Design the right front arm of a folding quadcopter. It carries a motor, serves as a landing leg and houses an aerial.

Datum: hinge axis, vertical, at the underside of the arm's eye; x toward the motor, mm.

- Hinge pin: 8 across, and 8.08 in the eye, where it is pressed in from above. Its head, 11 across with flats 9 apart, sits from z 12 to 14 and must not turn.
- The wires leave the pin through a window 4.6 wide, z 2.5 to 10.9, facing the motor: three of 1.7 and a coax of 1.1.
- Around the pin there is room to radius 9.3 and up to z 14.6.
- Fixed stops meet the root's sides, 7 either side of the axis line, between 9 and 20 from the pin.
- Motor: 27.9 across, at x 103, seat at z 8.5, four M3 screws on a 16 circle from below.
- Ground: z -50.5.
- Aerial: 1 x 4.6 x 25, upright, away from the body; its coax plug needs a 3.5 way.
- Load at the motor: 28 N upward, or sideways against the open stop.

300 a year, used outdoors in dry weather.

The wires decide the form. They must turn from the pin into the arm under cover, so the root is a closed tube with a passage that flares from the pin's window to the channel. A plain mould can't make that, and I print the arm in PA12 powder and ream the pin's seat.

The root is 14 mm wide and about 10 deep around a 9.6 x 5.6 mm channel. The worst place is 16 mm from the pin: 28 N x 87 mm gives about 13 MPa. The channel opens below only over its outer 36 mm, where the moment is smaller; a screwed cover closes it.

The eye is 17.4 mm across and 14 high, with a two-flat pocket that keys the pin's head. The motor stands on a pad 32 mm across and 9 deep, with 3 mm left under the screw heads.

The leg runs down from the pad's outer edge and tapers to the ground. A slot 5.6 mm wide in that edge takes the aerial, and a 3.5 mm hole under the motor leads its coax to the channel.

The model, in build123d:

```python
"""Front arm right. The origin is on the hinge axis at ground level, so z here is 50.5 more than in the brief; x runs toward the motor."""

import functools
import math
from build123d import *

SIDES = (1, -1)
SUB = Mode.SUBTRACT
FRONT_ROTOR = (128, -90, 59)
MOTOR_D, MOTOR_CIRCLE = 27.9, 16  # motor seat of the 2207 class ("16 x 16"): four M3 on a 16 mm bolt circle
MOTOR_SQUARE = MOTOR_CIRCLE / math.sqrt(2)
PLAY = 0.3  # at each side of a printed piece that slides or drops in
PIN_D = 8
PIN_HEAD_D = 11
PIN_HEAD_FLATS = 9
PIN_HEAD_H = 2
PIN_SEAT = 12
EYE_H = PIN_SEAT + PIN_HEAD_H
FRONT_HINGE_X = 37
FRONT_SWEEP = -28
FRONT_EYE = 50.5
FRONT_L = (FRONT_ROTOR[0] - FRONT_HINGE_X) / math.cos(math.radians(FRONT_SWEEP))
EYE_D, PAD_D, PAD_H, SEAT_FLOOR = 17.4, 32, 9, 3
ROOT_HALF, BEAM_HALF = 7, 8.5
FRONT_UNDER = 51.5
FRONT_ROWS = [(0, ROOT_HALF, FRONT_UNDER, 62.4), (16, ROOT_HALF, FRONT_UNDER, 61.8), (38, ROOT_HALF, FRONT_UNDER, 61), (47, BEAM_HALF, FRONT_UNDER, 62.4),
              (FRONT_L - 10, BEAM_HALF, FRONT_UNDER, 62.8)]  # s, half width, underside, top
TIP, TIP_HALF = 20.2, 6.5  # the outer edge of a leg, from the motor's axis
LEG_ROWS = [(0, 14.6, 17, 1.2), (1, 13.2, 18.3, 2.4), (4, 12.2, 19.2, 3.4), (25, 11.4, 19.9, 5), (42, 10.8, TIP, 6), (47, 10, TIP, 6.3),
            (49.5, 8.4, TIP, 6.4), (51, 6, TIP - 0.1, 6.4)]  # height, inner and outer edge, half width
SLOT_W, SLOT_FLOOR, SLOT_FOOT, COAX_Z = 5.6, 15.4, 25, 54
COAX_WAY = 3.5  # under a front motor, from the antenna's slot to the wire channel; it passes the coax's U.FL plug
CHANNEL_HALF, CHANNEL_H, CHANNEL_FLOOR, CHANNEL_START, CHANNEL_END = 4.8, 7.6, 2, 14, 21  # starts from the hinge, ends from the motor
OPENING_L, COVER_HALF, COVER_T, COVER_SCREW_T, COVER_BOSS = 36, 5.65, 1.2, -2.5, 2.7  # the channel is open only at its outer end, so the root is a closed tube
COVER_AT = CHANNEL_END + OPENING_L / 2
M3_CLEAR = 3.4
TAP_PILOT = 1.3


def block(x, y, z, mode=Mode.ADD):
    """A box between two values on each axis."""
    (x0, x1), (y0, y1), (z0, z1) = sorted(x), sorted(y), sorted(z)
    add(Solid.make_box(x1 - x0, y1 - y0, z1 - z0, Plane((x0, y0, z0))), mode=mode)


def peg(d, start, end, mode=Mode.ADD, axis="z"):
    """A cylinder along an axis; with SUB, a hole."""
    way = Vector(*(axis == a for a in "xyz"))
    add(Solid.make_cylinder(d / 2, abs(end - start), Plane(way * min(start, end), z_dir=way)), mode=mode)


def polygon(points, radius=0):
    """A flat face through points in space, its corners rounded."""
    face = Face(Wire.make_polygon(points))
    return face.fillet_2d(radius, face.vertices()) if radius else face


def turned(profile, mode=Mode.ADD):
    """A profile of (radius, z) turned about z."""
    add(Solid.revolve(polygon([(r, 0, z) for r, z in profile]), 360, Axis.Z), mode=mode)


def prism(points, z, mode=Mode.ADD, radius=0):
    """An outline in plan between two heights."""
    add(Solid.extrude(polygon([(x, y, z[0]) for x, y in points], radius), (0, 0, z[1] - z[0])), mode=mode)


def both(half):
    """A whole outline from its right half."""
    return half + [(-x, y) for x, y in reversed(half) if x]


def square(size, y=0):
    return [(i * size / 2, y + j * size / 2) for i in SIDES for j in SIDES]


def arm_skin(rows, length, seat, limb):
    """Beam, motor pad and leg of an arm, solid."""
    def section(s, half, under, top):
        corners = both([(half - 0.7, under), (half, under + 0.7), (half, top - 1.4), (half - 1.6, top)])
        return Wire.make_polygon([(s, t, z) for t, z in corners])

    def level(z, inner, outer, half):
        return polygon([(length + s, t, z) for s, t in ((inner, -half), (outer, -half), (outer, half), (inner, half))], min(0.9, half / 2)).outer_wire()

    with BuildPart() as skin:
        add(Solid.make_loft([section(*row) for row in rows], ruled=True))
        with BuildSketch(Plane.XY.offset(seat - PAD_H)):
            with Locations((length, 0)):
                Circle(PAD_D / 2)
                Polygon((11, -11.4), (TIP, -TIP_HALF), (TIP, TIP_HALF), (11, 11.4), align=None)
                Polygon((-23, -rows[-1][1] + 1), (-11, -11.4), (-11, 11.4), (-23, rows[-1][1] - 1), align=None)
        extrude(amount=PAD_H)
        add(Solid.make_loft([level(*row) for row in limb], ruled=True))
        with Locations((length, 0)):
            peg(MOTOR_D + 2.4, seat, seat + 6, SUB)
    return skin.part


def double_d(d, flats, start, end, mode=Mode.ADD):
    """A round with two flats, which face +y and -y."""
    add(Solid.make_cylinder(d / 2, abs(end - start), Plane.XY.offset(min(start, end))) & Solid.make_box(2 * d, flats, 200, Plane((-d, -flats / 2, -100))), mode=mode)


def seat(d, start, end, lead=0.3, mode=SUB):
    """A hole along z, with a lead-in at its start."""
    way = math.copysign(lead, end - start)
    turned([(0, start), (d / 2 + lead, start), (d / 2, start + way), (d / 2, end), (0, end)], mode)


def arm_features(start, length, under, seat_z):
    """Cuts the motor seat and the wire channel into the arm being built, and leaves the boss for its cover."""
    with Locations((length, 0)):
        with Locations(*square(MOTOR_SQUARE)):
            peg(M3_CLEAR, seat_z - SEAT_FLOOR, seat_z, SUB)
            peg(6.2, seat_z - 20, seat_z - SEAT_FLOOR, SUB)
        peg(6.8, seat_z - PAD_H, seat_z, SUB)  # under the shaft's end screw
        block((-CHANNEL_END - 9, -14), (-3.1, 3.1), (under + 3, seat_z + 2.2), SUB)  # the phase wires' way in
    prism(oblong(start, length - CHANNEL_END, CHANNEL_HALF), (under + CHANNEL_FLOOR, under + CHANNEL_H), SUB, 1.5)
    with Locations((length - COVER_AT, 0)):
        prism(oblong(-OPENING_L / 2, OPENING_L / 2, CHANNEL_HALF), (under, under + CHANNEL_FLOOR), SUB, 1.5)
        prism(cover_plan(PLAY), (under - 2, under + COVER_T), SUB, 2.1)
        with Locations((0, COVER_SCREW_T)):
            peg(2 * COVER_BOSS, under + 2.8, under + CHANNEL_H + 0.5)
            seat(TAP_PILOT, under + 2.8, under + CHANNEL_H, 0.2)


def oblong(start, end, half):
    return [(start, -half), (end, -half), (end, half), (start, half)]


def cover_plan(play=0):
    return oblong(-OPENING_L / 2 - 1 - play, OPENING_L / 2 + 1 + play, COVER_HALF + play)


def eye_features():
    """The pin's seat, and the pocket that keys its head."""
    peg(PIN_D, -1, EYE_H, SUB)
    seat(PIN_D, PIN_SEAT, 0)
    double_d(PIN_HEAD_D + 0.2, PIN_HEAD_FLATS + 0.1, PIN_SEAT, EYE_H + 6, SUB)


@functools.cache
def make_front_arm_right():
    with BuildPart() as arm:
        add(arm_skin(FRONT_ROWS, FRONT_L, FRONT_ROTOR[2], LEG_ROWS))
        with Locations((0, 0, FRONT_EYE)):
            turned([(0, 0), (EYE_D / 2 - 0.5, 0), (EYE_D / 2, 0.5), (EYE_D / 2, EYE_H - 0.8), (EYE_D / 2 - 0.8, EYE_H), (0, EYE_H)])
            eye_features()
        arm_features(CHANNEL_START, FRONT_L, FRONT_UNDER, FRONT_ROTOR[2])
        prism([(0, -2.3), (16, -2.3), (16, CHANNEL_HALF - 0.2), (7, 2.3), (0, 2.3)], (FRONT_EYE + 4, FRONT_EYE + 9.4), SUB)  # from the channel to the pin's window
        with Locations((FRONT_L, 0)):
            block((SLOT_FLOOR, TIP + 1), (-SLOT_W / 2, SLOT_W / 2), (SLOT_FOOT, FRONT_ROTOR[2] + 1), SUB)  # antenna slot
            block((10, SLOT_FLOOR), (-COAX_WAY / 2, COAX_WAY / 2), (COAX_Z - 3.5, COAX_Z + COAX_WAY / 2), SUB)
        with Locations((FRONT_L, 0, COAX_Z)):
            peg(COAX_WAY, -CHANNEL_END - 1, 11, SUB, "x")
    return arm.part


result = make_front_arm_right()
```
